Design the part that holds a 50 g camera accessory in an ISO 518 shoe: channel 18.6 to 18.8 mm wide, 2.0 to 2.15 mm high under the lips, 12.5 mm between the lips and 15 to 18 mm long. It should resist a 2.5 N pull in any of these, without rattling. Measured from its leading end, it carries a pedestal sole 7.5 mm wide and 12.8 mm long, flush with that end and 1.4 mm above the shoe's floor, which must not turn on it; two M2 countersunk screws come up from below at 2.9 and 9.9 mm. Knocks on the accessory tip it sideways with up to 2.3 N·m. It will be slid in and out often; output is 10,000 a year.

A rigid foot that enters a 2.0 mm channel rattles in one of 2.15 mm, so this one has its own springs. It is phosphor bronze, 18 x 18 mm and 1.9 mm thick, chromed against wear.

Slits 0.6 mm wide and 7.7 mm long free a finger 1.95 mm wide on each side. The fingers are thinned to 0.55 mm from below and rise by 3.5° to 2.37 mm at the trailing end, so the lips press them down by 0.22 to 0.37 mm. I estimate 3 to 7 N each in an 18 mm shoe. The root then sees about 6.8 × 7.7 / 0.098 = 530 MPa, which needs spring-hard strip. On the way into a 2.0 mm channel it sees more: the lip's edge presses the ramp down by 0.10 mm only 3.27 mm from the root, which causes up to 1.5 × 110,000 × 0.55 × 0.10 / 3.27² = 850 MPa. Such strip yields at some 600 to 700 MPa, so the fingers must take their set before use. How many entries they last is untested. In a 15 mm shoe at its loosest the pull drops to an estimated 1.9 N, short of the target. The fingers must therefore become 3 mm wide, with the slits 1.05 mm further in: their force grows with their width, which gives 1.9 × 3 / 1.95 = 2.9 N, and the stress stays the same. The foot will then take about half as much force again to push in.

The foot is blanked, then milled and slit on edge. The fingers, which stand above the 1.9 mm strip, are then bent up past 3.5° and slid once through a 2.0 mm gauge shoe, so that they settle at that angle before chroming. A groove 8 mm wide and 0.5 mm deep takes the sole with 0.25 mm to spare on each side. The two clamped screws keep the sole from turning; should they slacken, the groove stops it after about 2°. Clipped corners lead into the shoe.

CAD program (FreeCAD, mm):

```python
"""Foot, about the middle of its underside, with its leading end at +y. The slit fingers are leaf springs. The lips of a shoe 18 mm long press their ramps down by 0.22 to 0.37, with 3 to 7 N each, whatever its width."""

import FreeCAD as App
import Part
from FreeCAD import Vector

FOOT_W, FOOT_T = 18, 1.9  # for the ISO 518 accessory shoe: 18.6 to 18.8 wide, 2 to 2.15 high under its lips
FINGER_T, FINGER_L, FINGER_R = 0.55, 4.9, 1.5  # the slit fingers are thinned from below
FINGER_RISE = 3.5  # degrees by which they rise toward their tips
FOOT_L = 18
FOOT_CORNER = 1.1
GROOVE_W, GROOVE_DEPTH = 8, 0.5
SLIT_W, SLIT_L, SLIT_SPAN = 0.6, 7.7, 13.5
FOOT_SCREW = 2
FOOT_SCREW_SPAN = 7
FOOT_HOLE = 2.6
DEPTH = 12.8
PLAY = 0.1
SINK = {1.6: 3.6, 2: 4.4}
MID = DEPTH / 2
RAMP = (SLIT_L - FOOT_L / 2, FOOT_T)  # the top of a finger at its root, seen from the side


def foot_outline():
    """Clipped corners lead into the shoe."""
    x, y = FOOT_W / 2, FOOT_L / 2
    half = [(x - FOOT_CORNER, -y), (x, FOOT_CORNER - y), (x, y - FOOT_CORNER), (x - FOOT_CORNER, y)]
    return half + [(-u, v) for u, v in reversed(half)]


flanks, width = (-FOOT_W / 2, SLIT_SPAN / 2), (FOOT_W - SLIT_SPAN) / 2
part = Part.makeBox(FOOT_W, FOOT_L, FOOT_T, Vector(-FOOT_W / 2, -FOOT_L / 2, 0))

finger = Part.makeBox(width, FOOT_L / 2, FINGER_T, Vector(0, -FOOT_L / 2, -FINGER_T))
# undersides of leaf and tip
top, middle, bottom = -FINGER_T, -FINGER_T - FINGER_R, -FINGER_T - 2 * FINGER_R
slot = [
    Part.LineSegment(Vector(0, -FINGER_L, top), Vector(0, 0, top)),
    Part.Arc(Vector(0, 0, top), Vector(0, FINGER_R, middle), Vector(0, 0, bottom)),
    Part.LineSegment(Vector(0, 0, bottom), Vector(0, -FINGER_L, bottom)),
    Part.Arc(
        Vector(0, -FINGER_L, bottom),
        Vector(0, -FINGER_L - FINGER_R, middle),
        Vector(0, -FINGER_L, top),
    ),
]
leaf = Part.Face(Part.Wire([s.toShape() for s in slot])).extrude(Vector(width, 0, 0))
tip = Part.makeBox(width, FOOT_L / 2, FOOT_T, Vector(0, -FOOT_L / 2, -2 * FOOT_T))

for x in flanks:
    placed_finger, placed_leaf, placed_tip = [
        s.rotated(Vector(0, 0, 0), Vector(1, 0, 0), -FINGER_RISE).translated(Vector(x, *RAMP))
        for s in (finger, leaf, tip)
    ]
    part = part.fuse(placed_finger).cut(placed_leaf).cut(placed_tip)

points = [Vector(x, y, 0) for x, y in foot_outline()]
outline = Part.Face(Part.makePolygon(points + points[:1])).extrude(Vector(0, 0, 2 * FOOT_T))
groove = Part.makeBox(
    GROOVE_W, FOOT_L, GROOVE_DEPTH, Vector(-GROOVE_W / 2, -FOOT_L / 2, FOOT_T - GROOVE_DEPTH)
)
part = part.common(outline).cut(groove)

for x in (-SLIT_SPAN / 2, SLIT_SPAN / 2):
    part = part.cut(
        Part.makeBox(SLIT_W, SLIT_L, 2 * FOOT_T, Vector(x - SLIT_W / 2, -FOOT_L / 2, 0))
    )

sink_r = SINK[FOOT_SCREW] / 2 + PLAY
for y in (-FOOT_SCREW_SPAN / 2, FOOT_SCREW_SPAN / 2):
    center = Vector(0, FOOT_L / 2 - MID + y, 0)
    part = part.cut(Part.makeCylinder(FOOT_HOLE / 2, 2 * FOOT_T, center))
    part = part.cut(Part.makeCone(sink_r, 0, sink_r, center))

result = part.removeSplitter()
Part.show(result)
```
